The air hose of a hand-therapy glove ends in a plug that the user pushes into a table-top pump. Many users have one weak hand, and the hose may catch on a chair.

Requirements:
- The pump's port is a smooth bore of 8 mm, 13 mm deep from the unit's face, with no thread or latch.
- The hose is polyurethane, 6 mm outside and 4 mm inside.
- It seals at 1.0 bar and at 0.4 bar of vacuum.
- It stays in against the air's push, and comes out when the hose is pulled with less than 30 N.
- It can be gripped with two fingers, and pushed in and out daily.
- The passage should be no tighter than 2 mm.
- 20,000 a year.

Without a latch, seal friction alone must hold the plug. The air pushes with 50 mm² x 0.1 MPa = 5 N. Two O-rings of 5.5 x 1.5 mm sit in grooves 5.6 mm across; in the 8 mm bore each has 1.2 mm of room and is squeezed by 20%. I expect about 14 N of friction, between the 5 N of air and the 30 N limit, to be measured on first parts.

Acetal slides well and keeps its size, and the plug is injection-moulded with a core from each end. The nose is 12 mm long and 7.8 mm across, with a chamfered end, and stops 1 mm short of the port's floor.

Behind it are 12 mm of grip with four ribs, 12 mm across, for weak fingers; the last rib stops the plug at the unit's face once the port's mouth is chamfered. With a plain edge to the 8 mm bore it would stop about 0.3 mm short, because the 0.6 mm fillet at its foot is 9.0 mm across and would meet that edge. The edge would also cut the seals, which stand 8.6 mm across in their grooves. So I ask the pump unit's designer to give the port's mouth, before the plug is made, a smooth chamfer from 9.2 mm down to 8 mm, at 20° to the axis and so about 1.65 mm deep. It clears the fillet, and both seals lie deeper than that. The model below draws only the plug. The hose pushes onto a barb with a 4.9 mm crest. The bore is 2.4 mm through the barb and opens to 2.9 mm at the nose, so its core draws freely.

The parting line crosses the grooves, so its flash must be kept fine there.

The model, in CadQuery:

```python
"""Hose plug. x runs along its axis toward the nose, from 0 at the hose end of the grip; the pump unit's face is at x = 12."""

import cadquery as cq

BARB_D, BARB_CREST_D, BARB_NOSE_D, BARB_L, BARB_CONE_L, PORT_D = 4.3, 4.9, 3.9, 6.5, 3, 2.4  # barbs for tube of 4 mm bore
TUBE_GAP = 0.5  # from a wall to the end of the tube on its barb; a fillet fills it
PLUG_BORE, PLUG_THROAT_L = 2.9, 2  # its bore widens from the throat to the nose
PLUG_D, PLUG_GRIP_L, PLUG_NOSE_L, PLUG_RIB_D, PLUG_RIB_T, PLUG_RIBS = 8, 12, 12, 12, 1.5, 4
SEAL_GROOVE_D = 5.6
SEAL_GROOVE_W = 2.1
SEALS_AT = [PLUG_GRIP_L + PLUG_NOSE_L - back for back in (3, 7)]  # their friction, some 14 N, holds the plug against the 5 N of the air and lets go if the hose is snagged


def barb(root, shoulder):
    """A hose barb along x, which grows from root, with a fillet at its wall, and takes its tube up to shoulder."""
    tip, wall, foot = shoulder + BARB_L, shoulder - TUBE_GAP, BARB_D / 2 + TUBE_GAP
    fillet = TUBE_GAP - 0.1
    return (
        cq.Workplane("XY")
        .moveTo(root, 0)
        .lineTo(tip, 0)
        .lineTo(tip, BARB_NOSE_D / 2)
        .lineTo(tip - BARB_CONE_L, BARB_CREST_D / 2)
        .lineTo(tip - BARB_CONE_L, BARB_D / 2)
        .lineTo(wall + fillet, BARB_D / 2)
        .tangentArcPoint((wall, BARB_D / 2 + fillet), relative=False)
        .lineTo(wall, foot)
        .lineTo(root, foot)
        .close()
        .revolve(360, (0, 0, 0), (1, 0, 0))
    )


end, r = PLUG_GRIP_L + PLUG_NOSE_L, PLUG_D / 2
rib_h = PLUG_RIB_D / 2 - r + 1
rib_pitch = (PLUG_GRIP_L - PLUG_RIB_T) / (PLUG_RIBS - 1)

half = (
    cq.Sketch()
    .polygon([(0, PORT_D / 2), (PLUG_THROAT_L, PORT_D / 2), (end, PLUG_BORE / 2), (end, r - 0.9), (end - 0.8, r - 0.1), (0, r - 0.1), (0, PORT_D / 2)])
    .push([(PLUG_RIB_T / 2 + i * rib_pitch, r - 1 + rib_h / 2) for i in range(PLUG_RIBS)])
    .trapezoid(PLUG_RIB_T, rib_h, 88)
    .push([(x, SEAL_GROOVE_D / 2 + r / 2) for x in SEALS_AT])
    .rect(SEAL_GROOVE_W, r, mode="s")
    .reset()
    .clean()
    .vertices(cq.selectors.BoxSelector((1, r - 0.2, -1), (PLUG_GRIP_L + 1, r + 0.2, 1)))
    .fillet(0.6)
    .reset()
    .vertices(cq.selectors.BoxSelector((PLUG_GRIP_L, SEAL_GROOVE_D / 2 - 0.01, -1), (end, SEAL_GROOVE_D / 2 + 0.01, 1)))
    .fillet(0.3)
    .reset()
)

bore = cq.Workplane("YZ", origin=(PLUG_THROAT_L, 0, 0)).circle(PORT_D / 2).extrude(-2 * BARB_L)

result = (
    cq.Workplane("XY")
    .placeSketch(half)
    .revolve(360, (0, 0, 0), (1, 0, 0))
    .union(barb(-1, TUBE_GAP).rotate((0, 0, 0), (0, 0, 1), 180))
    .cut(bore)
)
```
